- Encloses a belt drive at the end of a linear axis, keeping metal dust out and fingers away.
- Datum: the axis's end face.
- A motor plate, 194.9 × 86.6 mm and 15 mm thick, its corners rounded to 3 mm, lies on that face. The part must fit around it.
- Each short edge of the plate has two M4 threads, 8 mm deep, 7 mm above the face and ±26 mm from the plate's middle.
- Pulleys and belt turn within the plate's outline, the belt 3.2 mm from one short edge, up to 44 mm above the face, at 3,000 rpm.
- The part must come off for belt changes without disturbing the drive.
- It carries no load beyond a knock.
- 400 a year.

A one-piece tray leaves only the rim and four corners to seal. At 400 a year it is cheaper folded from sheet than drawn with a die, so I laser-cut 1.5 mm 5052-H32, which folds at a 1.5 mm inside radius without cracking.

Outside it measures 198 × 90 mm. That leaves 0.05 mm at each end of the plate, where the screws pull the walls tight, and 0.2 mm at each side. The height is 46.8 mm, with the rim 0.2 mm off the end face so that it cannot hold the tray up. Inside, 1.5 mm remains over the pulleys.

The ends are folded first. The long sides then reach past them, with a 0.4 mm gap. Where the folds meet, each corner keeps a hole nearly 2 mm wide, and the 0.2 mm beside the plate widens to about 1.2 mm at its rounded corners. Bare, the tray would let dust in at both. So after anodising I have the four corners filled from inside with silicone sealant, from the tray's floor to 15 mm short of the rim, where the plate needs the room. At that height a 2 mm bead, wider than the gap round the plate, is run round the walls. It passes the belt with 1.2 mm to spare at the near end; a 3 mm bead would smear it. The tray is screwed on while the bead is wet, over a greased plate, so that the bead takes the shape of the plate's upper edge and still lifts off.

Four 4.5 mm holes in the short ends take M4 screws from outside, so the tray lifts straight off. Anodising protects it.

The part in FreeCAD (millimetres):

```python
"""Belt cover. A tray folded from one sheet, lying on its outer face."""

import math

import FreeCAD as App
import Part
from FreeCAD import Vector

CLEARANCE = {3: 3.4, 4: 4.5, 5: 5.5, 6: 6.6}
BOX_L = 198
BOX_W = 90
BOX_H = 47
BOX_T, BOX_R, BOX_RIM, BOX_CORNER_GAP = 1.5, 1.5, 0.2, 0.4
BOX_BOLT_Y = 26
BOX_BOLT_Z = 7

bend, high = BOX_R + BOX_T, BOX_H - BOX_RIM


def channel(across, along):
    """The floor along x with a bend up at each side, as high as the bends go."""
    x = bend - along / 2
    flat = across / 2 - bend

    def at(way, radius, angle):
        """A point on the bend at this side, its angle measured up from the floor."""
        a = math.radians(angle)
        return Vector(x, way * (flat + radius * math.sin(a)), bend - radius * math.cos(a))

    edges = [
        Part.Arc(at(-1, bend, 90), at(-1, bend, 45), at(-1, bend, 0)),
        Part.LineSegment(at(-1, bend, 0), at(1, bend, 0)),
        Part.Arc(at(1, bend, 0), at(1, bend, 45), at(1, bend, 90)),
        Part.LineSegment(at(1, bend, 90), at(1, BOX_R, 90)),
        Part.Arc(at(1, BOX_R, 90), at(1, BOX_R, 45), at(1, BOX_R, 0)),
        Part.LineSegment(at(1, BOX_R, 0), at(-1, BOX_R, 0)),
        Part.Arc(at(-1, BOX_R, 0), at(-1, BOX_R, 45), at(-1, BOX_R, 90)),
        Part.LineSegment(at(-1, BOX_R, 90), at(-1, bend, 90)),
    ]
    profile = Part.Face(Part.Wire([e.toShape() for e in edges]))
    return profile.extrude(Vector(along - 2 * bend, 0, 0))


def wall(length, width, x, y):
    """An upright side centred on x, y, from the bend to the rim."""
    return Part.makeBox(length, width, high - bend, Vector(x - length / 2, y - width / 2, bend))


parts = [channel(BOX_W, BOX_L), channel(BOX_L, BOX_W).rotated(Vector(0, 0, 0), Vector(0, 0, 1), 90)]
for way in (-1, 1):  # the long sides reach past the ends; silicone closes the corners
    parts.append(wall(BOX_L, BOX_T, 0, way * (BOX_W - BOX_T) / 2))
for way in (-1, 1):
    parts.append(wall(BOX_T, BOX_W - 2 * (BOX_T + BOX_CORNER_GAP), way * (BOX_L - BOX_T) / 2, 0))
cover = parts[0].multiFuse(parts[1:]).removeSplitter()

for way in (-1, 1):
    for y in (-BOX_BOLT_Y, BOX_BOLT_Y):
        start = Vector(way * BOX_L / 2, y, BOX_H - BOX_BOLT_Z)
        cover = cover.cut(Part.makeCylinder(CLEARANCE[4] / 2, BOX_T, start, Vector(-way, 0, 0)))

result = cover
Part.show(result)
```
